One of the six beams in our growth chamber is switched by a shaft that turns 90° instead of sliding. Design the blade on it.

Take x along the horizontal shaft, from the chamber's axis outward, and y across it. The shaft is 6 mm thick with a flat, which has M3 threads at x = 75 and 85 mm. The beam crosses the blade's plane at x = 44 mm, y = −22 mm, and is up to 37 mm wide there. Shut, the blade lies level and must cover the beam. Open, it hangs straight down, clear of this beam and of its neighbour. A divider's top edge lies 50 mm below the shaft.

Blade and shaft are fitted together through a port of 61 mm bore. The drive gives 0.5 N m and turns in 0.2 s. Hot vapour strikes the blade in ultra-high vacuum. Ten a year.

Vapour and heat in ultra-high vacuum call for a metal that gives nothing off, so the blade is tantalum. A flat shape can be laser-cut from 0.5 mm sheet, with no bends or welds.

A disc of 42 mm, centred on the beam, covers its 37 mm with 2.5 mm to spare all round. A wider disc would hang lower and come nearer the next beam. Open, this one reaches 22 + 21 = 43 mm below the shaft, 7 mm above the divider. It hangs about 3 mm clear of its own beam.

An arm 10 mm wide runs slantwise from the disc to the first screw and on along the shaft to the second. Two 3.4 mm holes take the M3 screws, so the blade cannot twist on the flat. Across the shaft it measures 48 mm, which passes the 61 mm port once the shaft is moved aside.

The blade weighs about 14 g, a negligible load for the drive.

The part in FreeCAD (millimetres):

```python
"""Dopant blade."""

import math

import FreeCAD as App
import Part
from FreeCAD import Vector

DOPANT_ASIDE = 22
BLADE_SCREWS = (75, 85)
BLADE_T = 0.5
FLAG_D, FLAG_R, FLAG_ARM = 42, 44, 10


def make_dopant_blade():
    """A flag beside its shaft. Open, it hangs 3 clear of its own beam and of the next."""
    beam = Vector(FLAG_R, -DOPANT_ASIDE, 0)
    first, last = [Vector(r, 0, 0) for r in BLADE_SCREWS]
    flag_r, arm_r = FLAG_D / 2, FLAG_ARM / 2

    # Directions along and across the arm from the flag to the first screw
    along = (first - beam).normalize()
    across = Vector(-along.y, along.x, 0)
    up = Vector(0, 1, 0)
    bend = across + up

    # Where the arm's sides leave the flag, and the inner corner at the first screw
    reach = along * math.sqrt(flag_r**2 - arm_r**2)
    upper = beam + reach + across * arm_r
    lower = beam + reach - across * arm_r
    corner = first - bend * (arm_r / (1 + across.dot(up)))

    elbow_start = first + across * arm_r
    elbow_mid = first + Vector(bend).normalize() * arm_r
    elbow_end = first + up * arm_r
    tip_top = last + up * arm_r
    tip_mid = last + Vector(arm_r, 0, 0)
    tip_bottom = last - up * arm_r

    outline = Part.Wire([
        Part.LineSegment(upper, elbow_start).toShape(),
        Part.Arc(elbow_start, elbow_mid, elbow_end).toShape(),
        Part.LineSegment(elbow_end, tip_top).toShape(),
        Part.Arc(tip_top, tip_mid, tip_bottom).toShape(),
        Part.LineSegment(tip_bottom, corner).toShape(),
        Part.LineSegment(corner, lower).toShape(),
        Part.Arc(lower, beam - along * flag_r, upper).toShape(),
    ])
    blade = Part.Face(outline).extrude(Vector(0, 0, BLADE_T))

    for screw in (first, last):
        blade = blade.cut(Part.makeCylinder(3.4 / 2, BLADE_T + 2, screw - Vector(0, 0, 1)))
    return blade


result = make_dopant_blade()
Part.show(result)
```
